In the press's power unit an electric motor drives the oil pump directly. Their shafts meet end to end, but the two housings may leave them up to 0.5 mm out of line. Design the piece that joins them; we build 600 units a year.

Both shafts are steel and end in a flat tang 2.95 mm thick, the two crossed at right angles:
- **Motor:** tang 9.5 mm wide and 3.4 long.
- **Pump:** tang 11 mm wide and 3.7 long, with a 0.5 mm fillet where its flat sides meet the shoulder.

The shoulders behind the tangs are 8.5 mm apart, which leaves 1.4 mm between the tangs' ends. All this sits in a round bore of 22 mm, closed once the motor is on, so nothing in there can be tightened.

Torque is 0.8 N·m, with peaks of 2.4. Speed is 6,000 rpm under load and may reach 9,150 without. A little leaked oil may get in.

Crossed tangs and a small offset call for a floating disc with a slot in each face. It slides along both tangs, and so takes up the 0.5 mm without forcing the shafts into line. The shafts trap it, so it needs no screw.

- **Material:** at 6,000 rpm and full offset the slots rub on the tangs at up to 0.3 m/s. CuSn12 bronze runs well on steel there, with grease from assembly.
- **Slots:** 3 mm wide, 0.05 more than the tangs, and 3.5 deep. The end play and the chamfers described below leave at least 2.6 mm of the motor's tang bearing. The pressure there averages up to 14 MPa at 0.8 N·m: 168 N on 4.75 x 2.6 mm. At the peak it is 41.
- **Thickness:** 8 mm. That leaves a 1 mm floor between the slots, which fits the 1.4 mm between the tangs and allows 0.3 mm of end play.
- **Chamfers:** 0.5 mm x 45° on the long edges of both slots' mouths. Sharp edges would meet the fillet on the pump's tang after 0.16 mm of end play, and at once when torque presses them against the tang. The chamfers clear the fillet over the full 0.3 mm, whichever way round the disc is fitted.
- **Diameter:** 16 mm covers both tangs and keeps well clear of the bore.

The disc is turned from bar, and its slots are milled and chamfered.

The part in CadQuery (millimetres):

```python
"""Coupling. An Oldham disc: it slides on the crossed tangs of motor and pump, and takes up 0.5 of offset between them."""

import cadquery as cq

COUPLING_D = 16
COUPLING_H = 8
COUPLING_SLOT = 3
COUPLING_DEPTH = 3.5
COUPLING_CHAMFER = 0.5  # clears the fillet on the pump's tang

result = (
    cq.Workplane("XY")
    .circle(COUPLING_D / 2)
    .extrude(COUPLING_H)
    .cut(
        cq.Workplane("XY")
        .rect(2 * COUPLING_D, COUPLING_SLOT)
        .extrude(COUPLING_DEPTH)
    )
    .cut(
        cq.Workplane("XY")
        .workplane(offset=COUPLING_H - COUPLING_DEPTH)
        .rect(COUPLING_SLOT, 2 * COUPLING_D)
        .extrude(COUPLING_DEPTH)
    )
    # The long edges of both slots' mouths
    .faces(">Z")
    .edges("|Y")
    .chamfer(COUPLING_CHAMFER)
    .faces("<Z")
    .edges("|X")
    .chamfer(COUPLING_CHAMFER)
)
```
